A removable print unit sits on the deck of our marking robot. It needs a support at each side that carries it at the right height and shields the tubes and filters on it. One shape should serve left and right.

x is forward from the drive axle, z up from the floor. The deck's top is at z 135. The unit's tray has its side edges 125 mm from the centreline, between z 156 and 166 and from x 16 to 122, with M5 threads at x 60 and 116, z 161. The deck has an opening up to 117 mm from the centreline; the tyres begin at 200 mm. The tray carries a circuit board whose top is at z 194. The filters stand up to z 200, and the tubes from their tops to the ink and cleaner bottles loop up to about z 251.

The filled unit weighs 3.2 kg, and someone may press it home with 100 N. Ink gets spilt and wiped off. We need 20 a year.

Weight and hand together are 131 N, about 66 N a side, so the shape is set by what it has to cover. A flat plate screwed to the tray's edge stands 8 mm outside the deck's opening and needs no foot or bracket.

I use 5 mm aluminium 6061, laser-cut and tumbled, because the unit is handled and wiped. The lower edge is straight from x 8 to 123, so the load spreads over 115 mm of deck. From there to the screw holes is 26 mm, which puts the tray at its height.

A top at z 196 would clear the circuit board by 2 mm and save 70 g a plate, but the filters would stand 4 mm above it and the tube loops 55 mm, unshielded. So the top is at z 253, 2 mm above the loops. From x 77 it slopes down to z 173 at the front, and the upper corners are rounded 8 mm. Two 5.5 mm holes take the M5 screws. The plate is flat and plain on both faces, so the same piece fits either side.

CAD program (FreeCAD, mm):

```python
"""Cassette cheek. Lies flat: its y is the robot's height."""

import FreeCAD as App
import Part
from FreeCAD import Vector

clear = {3: 3.4, 4: 4.5, 5: 5.5, 6: 6.6}
plate_t = 5
deck_z = 130
deck_top = deck_z + plate_t
tray_z, cassette_t, cheek_t = 156, 10, 5
cassette_x = (16, 122)
cheek_rear, cheek_top, cheek_knee_x, cheek_nose_z = 8, 253, 77, 173  # the top is 2 above the tube loops
cheek_screw_x = (60, 116)


def corners(plate, *points):
    """The upright edges of the cheek that lie nearest to the points."""
    return [min(plate.Edges, key=lambda e: e.CenterOfMass.distanceToPoint(Vector(*p, cheek_t / 2))) for p in points]


front = cassette_x[1] + 1
points = [(cheek_rear, deck_top), (front, deck_top), (front, cheek_nose_z), (cheek_knee_x, cheek_top), (cheek_rear, cheek_top)]
outline = Part.makePolygon([Vector(x, y, 0) for x, y in points + points[:1]])
cheek = Part.Face(outline).extrude(Vector(0, 0, cheek_t))
cheek = cheek.makeFillet(8, corners(cheek, (front, cheek_nose_z), (cheek_knee_x, cheek_top), (cheek_rear, cheek_top)))
for x in cheek_screw_x:
    cheek = cheek.cut(Part.makeCylinder(clear[5] / 2, cheek_t + 2, Vector(x, tray_z + cassette_t / 2, -1)))

result = cheek
Part.show(result)
```
